Cover for a motor's terminal box, taken off on site whenever the supply is connected. Heights are from the lid's sealing face, upward positive.

- Box: cast aluminium, bare rim 165 mm square, with four M5 threads, 11 mm deep, at 72 mm each way from the centre
- Foam gasket, glued to the lid: outline 161 mm square, band 6 mm wide, 4 mm thick. It must be squeezed to 2.6 mm, no more. At the corners it widens to pass inside the screws, reaching 7 mm inward from their axes, and is notched outward from each, so that coolant in the screw holes stays outside the seal. Its corners end 104.5 mm out along the diagonals.
- Screws: M5 x 20 socket heads on serrated washers 9 mm across, which also earth the lid
- Supply wires bend just below the lid and are glad of extra height.
- Room above: 30 mm
- Splashing coolant, IP65; 2,000 a year

The squeeze must not depend on how hard someone turns the screws. Four feet, 2.6 mm high, are therefore cast on the underside, one just outboard of each screw and 1 mm clear of the gasket. Metal meets metal there and the gasket keeps its set height.

Die casting in A380 gives the feet, the screw holes and their counterbores directly, so the lid needs no machining. At 2,000 a year that saving helps to pay for the die. The holes are tapered to release their cores.

The middle is raised 13 mm with a 2.5 mm wall, which gives the wires 10.5 mm more height and makes the lid stiffer than a flat plate. Its sides lean 6°. The rim is 3.5 mm thick and 161 mm square, to back the gasket's 6 mm band. Inside the screws the bosses back it, to 6.5 mm from the screws' axes; the last 0.5 to 1 mm of foam hangs free there.

Bosses 14 mm high surround the screws. The washer seat lies at 8.4 mm, so the heads end flush and about 8 mm of thread engages in the box.

CAD program (build123d, mm):

```python
"""Box lid."""

import math
from build123d import *

CLEARANCE = {3: 3.4, 4: 4.5, 5: 5.5, 6: 6.6, 10: 11}
COUNTERBORE = {4: 7.5, 5: 9.5, 6: 11, 10: 17.5}
LID_GASKET_ROOM = 2.6
LID_SCREW_AT = 72
LID_RIM_W, LID_RIM_T, LID_W, LID_H, LID_WALL, LID_DRAFT, LID_EDGE_R = 161, 3.5, 153, 13, 2.5, 6, 2
LID_BOSS_D = 16
LID_BOSS_H = 14
LID_SCREW_SEAT = 8.4
LID_FOOT_L = 10
LID_FOOT_W = 3.4
LID_FOOT_OUT = 5.4
LID_SCREW_R = math.hypot(LID_SCREW_AT, LID_SCREW_AT)
UP = (Align.CENTER, Align.CENTER, Align.MIN)


def corners(at):
    return [(x, y) for x in (-at, at) for y in (-at, at)]


def lid_outside():
    with BuildPart() as outside:
        with BuildSketch():
            RectangleRounded(LID_W + 1, LID_W + 1, 6)
        extrude(amount=LID_H, taper=LID_DRAFT)
        fillet(outside.edges().group_by(Axis.Z)[-1], LID_EDGE_R)
        with BuildSketch():
            RectangleRounded(LID_RIM_W, LID_RIM_W, LID_RIM_W / 2 - LID_SCREW_AT)
        extrude(amount=LID_RIM_T, taper=2)
        fillet(outside.faces().filter_by(Plane.XY).sort_by(Axis.Z)[1].inner_wires()[0].edges(), 1)
        with Locations(*corners(LID_SCREW_AT)):
            Cone(LID_BOSS_D / 2, LID_BOSS_D / 2 - 0.8, LID_BOSS_H, align=UP)
        with BuildSketch():
            with PolarLocations(LID_SCREW_R + LID_FOOT_OUT, 4, 45):
                SlotOverall(LID_FOOT_L, LID_FOOT_W, rotation=90)
        extrude(amount=-LID_GASKET_ROOM, taper=LID_DRAFT)
    return outside.part


def lid_inside():
    with BuildPart() as room:
        with BuildSketch():
            Rectangle(LID_W + 1 - 2 * LID_WALL, LID_W + 1 - 2 * LID_WALL)
        extrude(amount=LID_H - LID_WALL, taper=LID_DRAFT)
        fillet(room.edges().group_by(Axis.Z)[-1], 1)
        with Locations(*corners(LID_SCREW_AT)):
            Cone(LID_BOSS_D / 2 - 1.5, LID_BOSS_D / 2 - 0.5, LID_H, align=UP, mode=Mode.SUBTRACT)
    return room.part


def lid_screw_holes():
    """Cored, with their counterbores."""
    with BuildPart() as holes:
        with Locations(*corners(LID_SCREW_AT)):
            Cone(CLEARANCE[5] / 2, CLEARANCE[5] / 2 + 0.4, LID_SCREW_SEAT, align=UP)
            with Locations((0, 0, LID_SCREW_SEAT)):
                Cone(COUNTERBORE[5] / 2, COUNTERBORE[5] / 2 + 0.35, LID_BOSS_H - LID_SCREW_SEAT, align=UP)
    return holes.part


outside, inside, holes = lid_outside(), lid_inside(), lid_screw_holes()
with BuildPart() as lid:
    add(outside)
    add([inside, holes], mode=Mode.SUBTRACT)

result = lid.part
```
